Near the tip of a robot's flipper, a cross piece joins the two side plates and holds the carrier of the tip axle. Measure from the piece's own middle, which lies on the flipper's centreline. The plates' inner faces are 31 mm to either side, each with 3.4 mm holes 8 mm above and below the centreline. The carrier's tail is 27 mm wide and 8 thick, lies centred, and has two slots for M4 screws 16 mm apart across the flipper; through them it moves up to 3 mm outward to tension the chains. The tip axle is 28.2 mm away with new chains. Its two sprockets, 43.9 mm in diameter, turn 24 mm to either side of the middle. The chains pass 19 mm above and below the centreline. A landing puts 273 N on the axle, up or down. The shop needs 20 a year.

The carrier must slide for tension but stay square, or the two chains pull unevenly. I mill a U from 6061, 62 mm across, 24 high and 10 thick. Its slot is 27.2 mm wide, so the cheeks guide the 27 mm tail with 0.1 mm a side. That alone doesn't keep it square: over 10 mm of cheek the play lets the carrier skew by 0.2 / 10 = 0.02 rad, which puts one sprocket 1 mm further out than the other. So whoever tensions the chains must measure from the bar to both sprocket hubs, and make the two gaps equal before tightening the M4 screws. The 8 mm web under the tail takes two M4 threads.

The landing load acts up to 31 mm from the bar: 273 N x 31 mm = 8.5 N m of twist, half to each plate. Each end has two M3 threads, 8 mm deep and 16 mm apart, so the twist puts about 265 N sideways on a screw joint. Its quarter of the landing load adds 68 N at right angles to that, so it has to carry about 275 N in all. That spacing is why the cheeks stand 24 mm high, which still leaves 7 mm to the chains.

The sprockets limit the thickness. At 10 mm the bar clears their teeth by 1.2 mm with new chains, and the gap only grows as they are tensioned.

The model, in build123d:

```python
"""Tip bar. x across the flipper, z up."""

import math
from build123d import *

PITCH = {2: 0.4, 3: 0.5, 4: 0.7, 5: 0.8, 6: 1}
POST_THREAD_L = 8
HUB_L = 10.5
FLIPPER_GAUGE = 48
POST_L = 62
TIP_BAR_SCREWS = 8
TIP_BAR_W, TIP_BAR_H = 10, 24
TIP_W = FLIPPER_GAUGE - 2 * HUB_L
TIP_TAIL_T = 8
TIP_SCREWS = 16
ON_FLOOR = (Align.CENTER, Align.CENTER, Align.MIN)
HANGING = (Align.CENTER, Align.CENTER, Align.MAX)


def polar(r, degrees):
    return Vector(r * math.cos(math.radians(degrees)), r * math.sin(math.radians(degrees)))


def circle_of(count, diameter, start=0, at=(0, 0)):
    return [(at[0] + (p := polar(diameter / 2, start + k * 360 / count)).X, at[1] + p.Y) for k in range(count)]


def facing(at, way):
    """A place on a face that looks along way."""
    return Location(Plane(at, z_dir=way))


def on_top(points, z):
    return [Pos(x, y, z) for x, y in points]


def drill(places, d, depth):
    with Locations(*places):
        Cylinder(d / 2, depth, align=HANGING, mode=Mode.SUBTRACT)


def tap(places, d, depth):
    """A blind thread; its drill goes three pitches deeper."""
    drill(places, d, depth)
    drill(places, d - PITCH[d], depth + 3 * PITCH[d])


TIP_BAR_THREADS = [facing((side * POST_L / 2, 0, up * TIP_BAR_SCREWS), (side, 0, 0)) for side in (-1, 1) for up in (-1, 1)]

with BuildPart() as bar:
    Box(POST_L, TIP_BAR_W, TIP_BAR_H)
    with Locations((0, 0, -TIP_TAIL_T / 2)):
        Box(TIP_W + 0.2, TIP_BAR_W, TIP_BAR_H, align=ON_FLOOR, mode=Mode.SUBTRACT)
    drill(on_top(circle_of(2, TIP_SCREWS), 0), 4, TIP_BAR_H)
    tap(TIP_BAR_THREADS, 3, POST_THREAD_L)

result = bar.part
```
